This is the front cover for the open column of a satellite's turnover stand, wanted twelve times a year. The column is 190 mm wide over its two side plates, whose front edges are vertical up to 1,067 mm above the floor and curve forward beyond; 27 mm behind those edges, each side has twelve M5 threads at 42 mm pitch, from 525 to 987 mm up. Below 470 mm the column's feet are bolted flat on its sides, from the front edges backward, and there the cover can't reach round. It has to keep hands and cables out. Seen from the front, its right flange also lies under the earthing block for the wrist straps, which is held by two of the cover's screws, 651 and 693 mm up. There are 40 mm free in front of the column.

A channel folded from 1.5 mm DC01 sheet closes the column in one piece: the blank is cut by laser, deburred, bent along two lines and painted. It runs from 255 to 1,070 mm above the floor. It is 192 mm wide inside. At 190 mm, exactly as wide as the column, it would have no play for paint or for the errors of welding and folding, and wouldn't slip over the side plates. The screws draw the flanges in by 1 mm each.

The feet decide its section. Above 475 mm the flanges are 75 mm deep and lap the side plates, where the screws hold them. Below that they must end ahead of the feet. So I set the front 23 mm ahead of the column, which leaves room for flanges 20 mm deep that still stiffen the free lower end and clear the feet by 3 mm.

The screw holes are 6.6 mm for M5. This gives 0.8 mm of play each way, as twelve holes in a folded flange won't all meet threads in a welded column.

The part in CadQuery (millimetres):

```python
"""Shroud."""

import cadquery as cq

CLEAR = {2.5: 2.9, 3: 3.4, 4: 4.5, 5: 5.5, 6: 6.6, 10: 11, 12: 13.5}
COLUMN_W = 190
SHROUD_T, SHROUD_FRONT, SHROUD_Z, SHROUD_DEEP, SHROUD_SHALLOW, SHROUD_STEP = 1.5, 755, (255, 1070), 75, 20, 475
SHROUD_SCREW_Y, SHROUD_SCREW_Z = 805, [525 + 42 * k for k in range(12)]
SHROUD_PLAY = 1  # on each side of the column, until the screws draw the flanges in


def make_shroud():  # its front lies in XY, y is the height, and the flanges rise along +z
    half, low, high = COLUMN_W / 2 + SHROUD_PLAY, *SHROUD_Z

    def block(x, z, r):
        return (
            cq.Workplane("XY", origin=(0, low, z))
            .box(2 * x, high - low, SHROUD_DEEP, centered=(True, False, False))
            .edges("|Y")
            .edges("<Z")
            .fillet(r)
        )

    shroud = block(half + SHROUD_T, 0, 2 * SHROUD_T).cut(block(half, SHROUD_T, SHROUD_T))
    step = cq.Workplane("XY", origin=(0, SHROUD_STEP - high, SHROUD_SHALLOW)).box(
        2 * COLUMN_W, high, SHROUD_DEEP, centered=(True, False, False)
    )
    screws = (
        cq.Workplane("YZ", origin=(0, 0, SHROUD_SCREW_Y - SHROUD_FRONT))
        .pushPoints([(z, 0) for z in SHROUD_SCREW_Z])
        .circle(CLEAR[6] / 2)
        .extrude(COLUMN_W, both=True)
    )
    return shroud.cut(step).cut(screws)


result = make_shroud()
```
